- Needed: 1,000 covers a year for the resolver and wiring of a servo motor, carrying two connectors on top. Front face is z = 0.
- Bearing carrier in front: 64 mm spigot, 6.5 mm long, with O-ring; then a 59 mm hub to z = 11. Dowel 2 mm, 34.5 mm below the axis, projecting 2.5 mm.
- Four M3 screws run forward through a 5 mm carrier rim into threads 9.5 mm deep: 75 mm circle, 31.5° from vertical.
- Rear cover: pilot 65.92 mm, 2 mm long; gasket 65.6 mm, 1.5 mm thick. Four M3 screws on the same circle, 31.5° from horizontal.
- Connectors at z = 18.5 and 54: flange 23.8 mm square, M2.5 screws 18.3 mm apart, barrel 14.3 mm, gasket 20.4 x 1 mm. Flanges must be earthed.
- Parts and leads inside reach 29 mm from the axis.
- Body in front is 75 mm square with 48 mm flats. Length available: 85 mm.
- Hosed down, IP66.

A constant tube with local seats suits an extrusion, here 6063-T6, sawn to 70 mm. That length holds both connectors and the cover's seat.

The 60 mm chamber stays as extruded, because the hub and the parts inside clear it. Only the ends are turned: a 64 mm register in front, and a 66 mm seat 3.2 mm deep behind. The cover's 2 mm pilot leaves 1.2 mm there for the 1.5 mm gasket, a squeeze of a fifth.

The top has no grooves and is milled flat 36.7 mm above the axis, so the connectors seat on clean metal. Each gasket sits in a recess 0.8 mm deep, which lets the flange touch the housing for earth. A 15 mm hole passes the barrel.

The front screws sink 53 mm into 6 mm counterbores and clamp only 17 mm of housing. A 30 mm screw then reaches 8 mm into the threads beyond the carrier. Side and bottom grooves continue the body's cooling surface.

The part in CadQuery (millimetres):

```python
"""Rear housing. z = 0 is the end that meets the bearing carrier; y points up.

A name that ends in _AT is a distance behind the motor's mounting face, which lies 88.5 in front of z = 0.
"""

import math
import cadquery as cq

PITCH = {2.5: 0.45, 3: 0.5, 5: 0.8, 8: 1.0}
CLEARANCE_HOLE = {2.5: 2.9, 3: 3.4}
LEAD_IN = 0.5  # depth of the O-ring's lead-in; the register also runs this far beyond the carrier's spigot
EDGE_BREAK = 0.3
FLANGE_T = 10
SCREW_CIRCLE = 75
SCREW_SPREAD = 13.5  # degrees to each side of a diagonal
SIDE_SCREWS = [diagonal + way * SCREW_SPREAD for diagonal, way in ((45, -1), (135, 1), (225, -1), (315, 1))]
TOP_SCREWS = [90 - angle for angle in SIDE_SCREWS]
BODY, BODY_FLAT, SCALLOP_R, BODY_EDGE_R = 75, 48, 6, 0.5
GROOVE_W, GROOVE_R = 4, 0.4
SIDE_GROOVE_PITCH, SIDE_GROOVE_DEPTHS = 7.5, (4.5, 3, 2, 3, 4.5)
TOP_GROOVE_PITCH, TOP_GROOVE_DEPTHS = 8, (3.5, 2, 2, 3.5)  # on this housing, the underside alone has them
HOUSING_L = 73.5
CARRIER_T = 5
REAR_L = 70
REAR_TOP = 36.7  # the milled face under the receptacles, from the axis
HOUSING_AT = FLANGE_T
CARRIER_AT = HOUSING_AT + HOUSING_L
REAR_AT = CARRIER_AT + CARRIER_T
STATOR_D = 64
CHAMBER_D = 60
REAR_SPIGOT_L = 6.5
COVER_SEAT_D, COVER_PILOT_L = 66, 2
COVER_GASKET_GAP = 1.2
COVER_SEAT_L = COVER_PILOT_L + COVER_GASKET_GAP
BORE_LEAD_L = 1  # the O-ring's lead-in is this long and LEAD_IN deep
DOWEL_R = 34.5
DOWEL_HOLE = 2.2
DOWEL_HOLE_L = 3.5
BODY_SCREW = 3
BODY_CBORE_D = 6
TIE_GRIP = 17  # of the rear housing, under the tie screws' sunk heads
COVER_THREAD_L = 6.5
POWER_AT, FEEDBACK_AT = 107, 142.5
SOCKET_PITCH = 18.3
GASKET_SEAT_D, GASKET_GAP = 21, 0.8  # the gasket is sunk, so that the flange is earthed on the housing's bare metal
PANEL_HOLE = 15
SOCKET_SCREW = 2.5
SOCKET_THREAD_L = 4.5


def polar(radius, angle):
    return radius * math.cos(math.radians(angle)), radius * math.sin(math.radians(angle))


def screw_points(angles):
    return [polar(SCREW_CIRCLE / 2, angle) for angle in angles]


def tapped_holes(body, face, points, size, depth):
    """Blind threads, drilled three pitches deeper."""
    body = body.copyWorkplane(face).pushPoints(points).hole(size, depth)
    return body.copyWorkplane(face).pushPoints(points).hole(size - PITCH[size], depth + 3 * PITCH[size])


def body_blank():
    """The body: a square with a scallop at each corner, which clears the mounting bolts."""
    scallops = (
        cq.Workplane("XY")
        .rarray(BODY, BODY, 2, 2)
        .rect(BODY - BODY_FLAT, BODY - BODY_FLAT)
        .extrude(REAR_L)
        .edges("|Z")
        .fillet(SCALLOP_R)
    )
    return (
        cq.Workplane("XY")
        .center(0, (REAR_TOP - BODY / 2) / 2)
        .rect(BODY, BODY / 2 + REAR_TOP)
        .extrude(REAR_L)
        .cut(scallops)
        .edges("|Z and (<X or >X or <Y)")
        .fillet(BODY_EDGE_R)
    )


def finned_body():
    """The extruded body, with its cooling grooves."""
    body = body_blank()
    for k, depth in enumerate(SIDE_GROOVE_DEPTHS):
        y = SIDE_GROOVE_PITCH * (k - (len(SIDE_GROOVE_DEPTHS) - 1) / 2)
        body = body.cut(
            cq.Workplane("XY")
            .pushPoints([(-BODY / 2, y), (BODY / 2, y)])
            .rect(2 * depth, GROOVE_W)
            .extrude(REAR_L)
        )
    for k, depth in enumerate(TOP_GROOVE_DEPTHS):
        x = TOP_GROOVE_PITCH * (k - (len(TOP_GROOVE_DEPTHS) - 1) / 2)
        body = body.cut(cq.Workplane("XY").center(x, -BODY / 2).rect(GROOVE_W, 2 * depth).extrude(REAR_L))
    return (
        body.edges("|Z")
        .filter(lambda e: min(abs(e.Center().x), abs(e.Center().y)) < BODY_FLAT / 2 - 2 * BODY_EDGE_R)
        .fillet(GROOVE_R)
    )


# the stator's register with its lead-in, the chamber, and the cover's seat
bore = (
    cq.Workplane("XZ")
    .polyline([
        (0, 0),
        (STATOR_D / 2 + LEAD_IN, 0),
        (STATOR_D / 2, BORE_LEAD_L),
        (STATOR_D / 2, REAR_SPIGOT_L + LEAD_IN),
        (CHAMBER_D / 2, REAR_SPIGOT_L + LEAD_IN),
        (CHAMBER_D / 2, REAR_L - COVER_SEAT_L),
        (COVER_SEAT_D / 2, REAR_L - COVER_SEAT_L),
        (COVER_SEAT_D / 2, REAR_L - EDGE_BREAK),
        (COVER_SEAT_D / 2 + EDGE_BREAK, REAR_L),
        (0, REAR_L),
    ])
    .close()
    .revolve(360, (0, 0), (0, 1))
)
housing = finned_body().cut(bore)

# screws and dowel
rear_face = cq.Workplane("XY", origin=(0, 0, REAR_L))
housing = (
    housing.copyWorkplane(rear_face)
    .pushPoints(screw_points(TOP_SCREWS))
    .cboreHole(CLEARANCE_HOLE[BODY_SCREW], BODY_CBORE_D, REAR_L - TIE_GRIP)
)
housing = tapped_holes(housing, rear_face, screw_points(SIDE_SCREWS), BODY_SCREW, COVER_THREAD_L)
housing = housing.cut(cq.Workplane("XY").center(0, -DOWEL_R).circle(DOWEL_HOLE / 2).extrude(DOWEL_HOLE_L))

# receptacles; on the milled face, local x runs along the housing's z
top_face = cq.Workplane("ZX", origin=(0, REAR_TOP, 0))
sockets = [(at - REAR_AT, 0) for at in (POWER_AT, FEEDBACK_AT)]
socket_screws = [
    (z + i * SOCKET_PITCH / 2, j * SOCKET_PITCH / 2) for z, _ in sockets for i in (-1, 1) for j in (-1, 1)
]
housing = (
    housing.copyWorkplane(top_face)
    .pushPoints(sockets)
    .cboreHole(PANEL_HOLE, GASKET_SEAT_D, GASKET_GAP, REAR_TOP)
)
housing = tapped_holes(housing, top_face, socket_screws, SOCKET_SCREW, SOCKET_THREAD_L)

result = housing
```
